A toy car shows children how its drive works, so its wheels must not hide the gears behind them. Design the wheel's body, between tyre and hub.

- Tyre: a rubber ring, 32.5 mm bore x 3.6 cord, stretched on by hand. The finished wheel measures 43.5 mm and runs true.
- Hub: a barrel of 4.0 mm diameter and 6 long, with a flat 1.7 mm from its axis whose corners are rounded to 1.1. A flange of 5.5 mm diameter at its outer end lies on the wheel's outer face. At least 1 mm of the barrel must stand out on the inner side.
- The hub is joined after the tyre is on, without force.
- Load: 28 N at the tyre; 5.2 mN m from the hub.
- Sunlight, dry floors.
- Four per car, 8,000 a year.

The wheel has to be clear and stay clear in sunlight, which points to acrylic. I rout it from 4.5 mm cast sheet, with bore, rim and groove in one holding so that the tyre runs true to the hub. The barrel then stands out by 1.5 mm.

Acrylic cracks under lasting stress, so nothing is pressed into it. The hole is 4.1 mm for the 4.0 mm barrel, with room for a soft, clear glue. It copies the barrel's flat, which carries the torque, and has a 0.3 mm lead-in on the outer face.

The disc is 39.7 mm in diameter. Its groove is 3.5 mm round, close to the stretched cord, and has a floor diameter of 36.5; two cords on that give about 43.5. The ring is then stretched by 40 / 36.1, or 11%, and grips. At 1.6 mm deep, the groove holds the cord nearly to its middle and leaves lips of 0.5 mm.

The model, in CadQuery:

```python
"""Wheel disc."""

import cadquery as cq

LEAD_IN = 0.3  # on the hole's edge at the outer face, which is at +z
WHEEL_D = 43.5
TYRE_CORD = 3.5
GROOVE_D = WHEEL_D - 2 * TYRE_CORD
GROOVE_DEPTH = 1.6  # round, so that the tyre lies in it nearly to its middle
DISC_D = GROOVE_D + 2 * GROOVE_DEPTH
DISC_T = 4.5  # stock cast sheet
HUB_D = 4
DISC_HOLE = HUB_D + 0.1  # a slip fit with room for the glue, so that the acrylic stays free of stress
KEY, KEY_R = 0.3, 1.1  # the flat by which a hub turns its disc, and the radius of its corners


def keyed(diameter):
    """The section of a hub's barrel and of a disc's hole: a circle with a flat toward +x."""
    return (
        cq.Sketch()
        .circle(diameter / 2)
        .push([(diameter / 2, 0)])
        .rect(2 * KEY, diameter, mode="s")
        .reset()
        .vertices(">X")
        .fillet(KEY_R + (diameter - HUB_D) / 2)
        .reset()
    )


# the tyre's groove
groove = (
    cq.Workplane("XZ")
    .moveTo((GROOVE_D + TYRE_CORD) / 2, 0)
    .circle(TYRE_CORD / 2)
    .revolve(360, (0, 0, 0), (0, 1, 0))
)
hole = cq.Workplane("XY").placeSketch(keyed(DISC_HOLE)).extrude(DISC_T, both=True)
cone_r = DISC_HOLE / 2 + LEAD_IN
lead_in = cq.Workplane(obj=cq.Solid.makeCone(0, cone_r, cone_r, pnt=cq.Vector(0, 0, DISC_T / 2 - cone_r)))

disc = (
    cq.Workplane("XY")
    .circle(DISC_D / 2)
    .extrude(DISC_T / 2, both=True)
    .cut(groove)
    .cut(hole)
    .cut(lead_in)
)

result = disc
```
